A scissor arm in a lifting fork swings on this fixed pivot, which is held at one end only. Depths are from the fork's outer face. The wall and the block behind it offer a reamed 25 mm bore, 21 mm deep, with a 1.5 mm countersink at its mouth; nothing may stand out of the face. The arm's fabric-lined bush, 25 mm bore, lies from 22.2 to 37.2 mm. Another arm sweeps past at 38.8 mm. From above, an M4 screw with a 2.5 mm dog point comes down on the pivot at 11.5 mm. The arm presses with up to 26 kN as the lift starts, turning slowly through about 60°. In service the pivot must come out from the outside. Robots built in a year use 1,600.

A cantilevered pivot needs a tight seat, a hard smooth journal and a way out again. I turn it from 16MnCr5, 37.5 mm long, and grind it.

The seat is 25.04 mm, a press fit in the 21 mm deep bore. The journal beyond is 24.98 mm, so it passes through the seat's bore freely and runs in the bush. Bending is highest where it leaves the seat: the bush's middle is 8.7 mm away, 26 kN x 8.7 = 226 N m, or 148 MPa on 25 mm. The bush bears 26,000 / (25 x 15) = 69 MPa.

A conical head, 1.5 mm high, fills the countersink, stops the pin at its depth and stays flush. A groove 3 mm wide and 1 mm deep takes the dog point, which keeps the pin from creeping out.

For removal there is an M10 thread, 14 mm deep, in the head. Only the journal is case-hardened; the seat stays soft, so that the thread can be cut and does not turn brittle.

CAD program (OpenSCAD, mm):

```openscad
// Pivot pin.

$fn = 96;

eps = 0.01;

PITCH = 1.5;
CHAMFER = 1;
BASE_T = 5;
PIN_D = 25;
PIN_SINK = 1.5;
JOURNAL_PLAY = 0.02;
PIVOT_PIN_L = 37.5;
PIVOT_PIN_PRESS = 0.04;
PIVOT_GROOVE = [23, 10, 3];  // a set screw stands in the groove, where the seat bears least: floor, start and width
PIVOT_PULLER = [10, 14];
PIVOT_BLOCK_T = 16;
PIVOT_SEAT_L = BASE_T + PIVOT_BLOCK_T;

// A blind hole up from the origin that ends in the drill's point.
module drill(d, depth) {
    rotate_extrude()
        polygon([
            [0, -eps],
            [d / 2, -eps],
            [d / 2, depth],
            [0, depth + d / 2 / tan(59)]
        ]);
}

// A blind tapped hole, its core drilled three pitches deeper.
module tap(d, depth) {
    translate([0, 0, -eps])
        cylinder(d = d, h = depth + eps);
    drill(d - PITCH, depth + 3 * PITCH);
}

// A pin along Z from its countersunk head: the seat that is pressed in, then the journal.
module sunk_pin(length, seat_length, press, groove, puller) {
    head_r = PIN_D / 2 + PIN_SINK;
    seat_r = (PIN_D + press) / 2;
    journal_r = (PIN_D - JOURNAL_PLAY) / 2;
    groove_r = groove[0] / 2;
    groove_from = groove[1];
    groove_to = groove_from + groove[2];

    difference() {
        rotate_extrude()
            polygon([
                [0, 0],
                [head_r, 0],
                [seat_r, head_r - seat_r],
                [seat_r, groove_from],
                [groove_r, groove_from],
                [groove_r, groove_to],
                [seat_r, groove_to],
                [seat_r, seat_length],
                [journal_r, seat_length],
                [journal_r, length - CHAMFER],
                [journal_r - CHAMFER, length],
                [0, length]
            ]);
        tap(puller[0], puller[1]);
    }
}

sunk_pin(PIVOT_PIN_L, PIVOT_SEAT_L, PIVOT_PIN_PRESS, PIVOT_GROOVE, PIVOT_PULLER);
```
